A small moored buoy floats on a round hull, and this part is the hull's upright wall. It stands on a 12 mm polyethylene floor disc 700 mm across and carries a polyethylene ring flange, whose underside lies 291 mm above the floor's top; all joints must be watertight. On two opposite sides a lifting lug pulls on the outside with 1,100 N, 140 mm out from the wall, backed inside by a full-height strut. The mooring pulls the floor down with 5,000 N. If a wave drags the buoy under, the wall sees up to 15 kPa from outside. It lives in salt water and sun, must be light, and 20 are needed a year, without special tooling.

The floor and flange are polyethylene, so an HDPE wall can be welded to both, and it doesn't corrode. No stock pipe fits: the near size is 710 mm, with a much thicker wall. So the tube is made from 8 mm sheet, cut 291 mm wide and 2,174 mm long (π x 692) plus the allowance for melt, bent round and butt-welded into a ring. That needs no mould at 20 a year. The seam must be watertight too, and lies midway between the lugs.

The outside is 700 mm, flush with the floor disc, which leaves one simple corner to weld all round. The free choice is the wall, and outside pressure judges it. For 8 mm on a mean radius of 346 mm, with E = 1 GPa for brief loads, buckling comes at about 0.92 x E x (8/346)^2.5 / (291/346) = 89 kPa, nearly six times the 15 kPa.

The mooring's 5,000 N over 17,400 mm² of section is only 0.3 MPa. The tube weighs 4.8 kg, and each further millimetre of wall would add 0.6 kg. The struts take most of the lugs' bending, so the wall gets no local thickening; a pull test has to confirm that.

The part in FreeCAD (millimetres):

```python
"""Drum."""

import FreeCAD as App
import Part
from FreeCAD import Vector

KEEL_H = 200
KEEL_Z = 162  # where the steel keel under the hull begins; it cancels out of the drum's height
HULL_D, HULL_H, HULL_WALL, FLOOR_T = 700, 315, 8, 12
HULL_Z = KEEL_Z + KEEL_H
FLOOR_Z = HULL_Z + FLOOR_T
HOOD_Z = HULL_Z + HULL_H
FLANGE_T = 12
FLANGE_TOP = HOOD_Z
FLANGE_Z = FLANGE_TOP - FLANGE_T
DRUM_H = FLANGE_Z - FLOOR_Z

outer = Part.makeCylinder(HULL_D / 2, DRUM_H)
inner = Part.makeCylinder(HULL_D / 2 - HULL_WALL, DRUM_H)
drum = outer.cut(inner)

result = drum
Part.show(result)
```
